Two jaws of a log grapple must close together, and this member ties them. It joins two 25 mm pins 430 mm apart, each turning in a bronze bush of 30 mm outside diameter that needs grease. Take the first pin as datum, with the second at (−430, 0) mm. When the jaws shut, a 35 mm sleeve comes to (−51, −27). When they open, another 35 mm sleeve comes to (−400, 44). The member runs in a 17 mm gap between levers. With one jaw blocked it pulls with 26 kN or pushes with 28 kN. It works outdoors, and 300 are made each year.

A straight bar as wide as its eyes would run into the first sleeve, so the link has to bend round it. I cut it from 12 mm S355 by laser, which makes the curved outline no harder than a straight one and leaves 2.5 mm on each side in the gap.

A hollow of 24 mm radius clears the first sleeve by about 2 mm. A hump above it gives back the lost depth: 66 mm, centred 27 mm off the line of the pins. At 28 kN that section sees 35 MPa direct and 87 MPa in bending. The tight hollow raises this to an estimated 210 MPa, still below yield. A second hollow lets the other sleeve in.

The eyes are 60 mm across and, when the link pulls, see 26,000 / (12 × 30) = 72 MPa. Both are bored in one set-up. Their grease holes lie 40° off the line of the pins, where the eye does not bend.

CAD program (build123d, mm):

```python
"""Link. The hump gives back the depth that the hollow for the outer jaw's sleeve takes; the pins lie on the x axis."""

from math import acos, atan2, cos, degrees, dist, radians, sin, tan
from build123d import *

UP = (Align.CENTER, Align.CENTER, Align.MIN)
BUSH_SEAT = 30
GREASE_D = 6  # M6 grease nipples, DIN 71412
PIVOT_X, PIVOT_Z = 215, 450
CYLINDER_PIN = (-29, 50)
LINK_PIN = (17, -51)  # on the inner jaw
EYE_X, EYE_Z = PIVOT_X + CYLINDER_PIN[0], PIVOT_Z + CYLINDER_PIN[1]
LINK_X, LINK_Z = -PIVOT_X - LINK_PIN[0], PIVOT_Z + LINK_PIN[1]
LINK_T, LINK_EYE_R = 12, 30
LINK_L = dist((EYE_X, EYE_Z), (LINK_X, LINK_Z))
LINK_END = (-LINK_L, 0)
HUMP, HUMP_R = (-60, 39), 21
LINK_HOLLOWS = dict(waist=(-200, 170, -150), neck=(38 - LINK_L, 52, -30), under=(-54, -30, -24))  # centres and radii
LINK_GREASE_ANGLES = (40, 220)  # off the line of the pins, where an eye does not bend


def polar(r, angle):
    return r * cos(radians(angle)), r * sin(radians(angle))


def drilled(at, along, d, depth, point=140):
    """A drilled hole of that full depth, with the drill's point under it."""
    with Locations(Plane(at, z_dir=along)):
        Cylinder(d / 2, depth, align=UP, mode=Mode.SUBTRACT)
        if point < 180:
            with Locations((0, 0, depth)):
                Cone(d / 2, 0, d / 2 / tan(radians(point / 2)), align=UP, mode=Mode.SUBTRACT)


def belt(*discs):
    """The outline round discs (x, y, r) that are listed anticlockwise; a negative r is passed on its other side."""
    sides = []
    for (x0, y0, r0), (x1, y1, r1) in zip(discs, discs[1:] + discs[:1]):
        normal = degrees(atan2(y1 - y0, x1 - x0) - acos((r0 - r1) / dist((x0, y0), (x1, y1))))
        sides.append((Vector(x0, y0) + polar(r0, normal), Vector(x1, y1) + polar(r1, normal)))
    with BuildSketch() as outline:
        with BuildLine():
            for (a, b), (c, _) in zip(sides, sides[1:] + sides[:1]):
                Line(a, b)
                TangentArc(b, c, tangent=b - a)
        make_face()
    return outline.sketch


waist, neck, under = LINK_HOLLOWS.values()
with BuildPart() as link:
    extrude(belt((0, 0, LINK_EYE_R), (*HUMP, HUMP_R), waist, neck, (*LINK_END, LINK_EYE_R), under), LINK_T, dir=(0, 0, 1))
    with Locations((0, 0), LINK_END):
        Hole(BUSH_SEAT / 2)
    for eye, angle in zip(((0, 0), LINK_END), LINK_GREASE_ANGLES):
        drilled((*eye, LINK_T / 2), (*polar(1, angle), 0), GREASE_D, 2 * LINK_EYE_R)

result = link.part
```
